Please design the housing that guides the 40 mm ram of a tool release cylinder and feeds it blow air. Heights are from the top face of the flange below, which has a 66 mm seat, 22 mm deep, with a 42 mm hole in its floor.

The oil barrel, 80 x 70 mm, stands at +19.5 mm, and so does a 56 mm return spring inside it. The piston's skirt, 69.6 x 58 mm with 0.5 mm chamfers, must stop at +22 mm under up to 42.3 kN. A 2.5 x 24 mm pin, 37.5 mm behind the axis, sets the angle of flange and barrel.

Bought parts to carry: bush 40 x 44 x 20, glide seal 40 x 47.3 x 3.2, wiper 40 x 48 x 5 standing on the flange's floor, and an R1/4 throttle at the front, at 6.9 bar.

The ram's eight 1 mm blow holes travel from -0.5 to -13.5 mm. They should get air only in about the last 3 mm. There is coolant mist. We build 1,500 a year.

Everything that touches the ram has to be concentric, so this is a turned part, with the bush seat, bore and seal grooves cut in one chucking. It is C45 steel, blackened.

The top spigot, 69.94 mm across and 2.5 mm high, centres the barrel, and its face at +22 mm is the ram's stop. The skirt lands on about 960 mm², so 42,300 / 960 = 44 MPa. A 58 mm recess inside the spigot seats the spring at +19.5 mm.

For the blow air, a ring gallery runs from -13 to -15.5 mm, where the holes end their travel. The glide seal's groove lies just above, from -8.3 to -11.5 mm, and keeps air from the holes until they have passed it. The wiper closes the gallery below.

The G1/4 port sits at +9.75 mm and stops 2 mm short of the bush seat. A drilling from the underside joins port and gallery, and an M4 plug shuts its mouth. The tail is 21.7 mm long, 0.3 mm short of the flange's floor, so the shoulder seats first.

The part in build123d (millimetres):

```python
"""Rod housing."""

import math
from build123d import *

OIL_BORE = 70
EDGE = 0.5
RAMP_L, RAMP_ANGLE = 2, 20  # on each edge that a seal is pushed over
RAMP = RAMP_L * math.tan(math.radians(RAMP_ANGLE))
SPIGOT_H, SPIGOT_PLAY = 2.5, 0.06
SEAL_GAP = 0.3
BUSH_ROOM = 0.5
POINT = math.tan(math.radians(31))  # height of a drill's point over its radius
G14 = 13.16
CORE = {4: 3.3, 5: 4.2, 6: 5, 8: 6.8, G14: 11.8}
PORT_THREAD, PORT_SEAT = 12.5, 20  # G1/4 port
FLANGE_T = 24
FLANGE_SEAT = 66
FLANGE_FLOOR = 2
DOWEL_XY = (0, 37.5)
DOWEL_D = 2.5
OIL_OD, HOUSING_H = 80, 19.5
ROD_D = 40
HOUSING_TAIL = FLANGE_T - FLANGE_FLOOR - 0.3
WIPER_OD, WIPER_H = 48, 5  # also shuts the gallery below
BLOW_SEAL_ROOT, BLOW_SEAL_W, BLOW_SEAL_Z = 47.3, 3.2, -11.5  # groove of a light glide seal
GALLERY_D, GALLERY_Z, GALLERY_W = 58, -15.5, 2.5
ROD_BUSH_OD, ROD_BUSH_L = 44, 20
BLOW_PORT_Z, BLOW_SEAT_R, BLOW_PORT_DEPTH = HOUSING_H / 2, 38.7, 14.6  # spot face and depth
RISER_R = 28
RISER_DEPTH = 30
RISER_THREAD = 5.5
SPRING_ROOM = 58
UP, DOWN = (Align.CENTER, Align.CENTER, Align.MIN), (Align.CENTER, Align.CENTER, Align.MAX)
Y = Vector(0, 1, 0)
Z = Vector(0, 0, 1)


def facing(point, way):
    """A place whose z axis points along way."""
    return Plane(origin=point, z_dir=way).location


def disc(d, z, h, mode=Mode.ADD):
    with Locations((0, 0, z)):
        Cylinder(d / 2, h, align=UP, mode=mode)


def bore(d, z, h):
    disc(d, z, h, Mode.SUBTRACT)


def bevel(size, *rims):
    """Chamfers the round edges given as (diameter, height)."""
    circles = edges().filter_by(GeomType.CIRCLE)
    chamfer([e for e in circles for d, z in rims if abs(e.radius - d / 2) < 1e-3 and (e.arc_center - Z * z).length < 1e-3], size)


def ramp(d, z, way):
    """The lead-in for a seal at the mouth of a bore that opens along way."""
    with Locations(facing((0, 0, z), way)):
        Cone(d / 2, d / 2 + RAMP, RAMP_L, align=DOWN, mode=Mode.SUBTRACT)


def drilled(d, depth, thread=0, thread_depth=0):
    """A hole into -z that ends in the drill's point, and its thread."""
    Cylinder(d / 2, depth, align=DOWN, mode=Mode.SUBTRACT)
    with Locations((0, 0, -depth)):
        Cone(0, d / 2, d / 2 * POINT, align=DOWN, mode=Mode.SUBTRACT)
    if thread:
        Cylinder(thread / 2, thread_depth, align=DOWN, mode=Mode.SUBTRACT)


def tapped(thread, thread_depth, depth):
    drilled(CORE[thread], depth, thread, thread_depth)


tail, spigot, top = FLANGE_SEAT - SPIGOT_PLAY, OIL_BORE - SPIGOT_PLAY, HOUSING_H + SPIGOT_H
with BuildPart() as housing:
    disc(OIL_OD, 0, HOUSING_H)
    disc(tail, -HOUSING_TAIL, HOUSING_TAIL)
    disc(spigot, HOUSING_H, SPIGOT_H)  # its face stops the ram
    Hole((ROD_D + SEAL_GAP) / 2)
    bore(SPRING_ROOM, HOUSING_H, SPIGOT_H)
    bore(ROD_BUSH_OD, HOUSING_H - ROD_BUSH_L - BUSH_ROOM, HOUSING_H + SPIGOT_H)
    bore(WIPER_OD, -HOUSING_TAIL, WIPER_H)
    bore(GALLERY_D, GALLERY_Z, GALLERY_W)
    bore(BLOW_SEAL_ROOT, BLOW_SEAL_Z, BLOW_SEAL_W)
    ramp(WIPER_OD, -HOUSING_TAIL, -Z)
    bevel(EDGE, (tail, -HOUSING_TAIL), (OIL_OD, 0), (OIL_OD, HOUSING_H), (spigot, top), (ROD_BUSH_OD, HOUSING_H))
    with Locations(facing((0, -BLOW_SEAT_R, BLOW_PORT_Z), -Y)):
        bore(PORT_SEAT, 0, PORT_SEAT)
        bore(G14, -PORT_THREAD, PORT_THREAD)
        bore(CORE[G14], -BLOW_PORT_DEPTH, BLOW_PORT_DEPTH)
    with Locations(DOWEL_XY):
        Hole(DOWEL_D / 2)
    with Locations(facing((0, -RISER_R, -HOUSING_TAIL), -Z)):
        tapped(4, RISER_THREAD, RISER_DEPTH)

result = housing.part
```
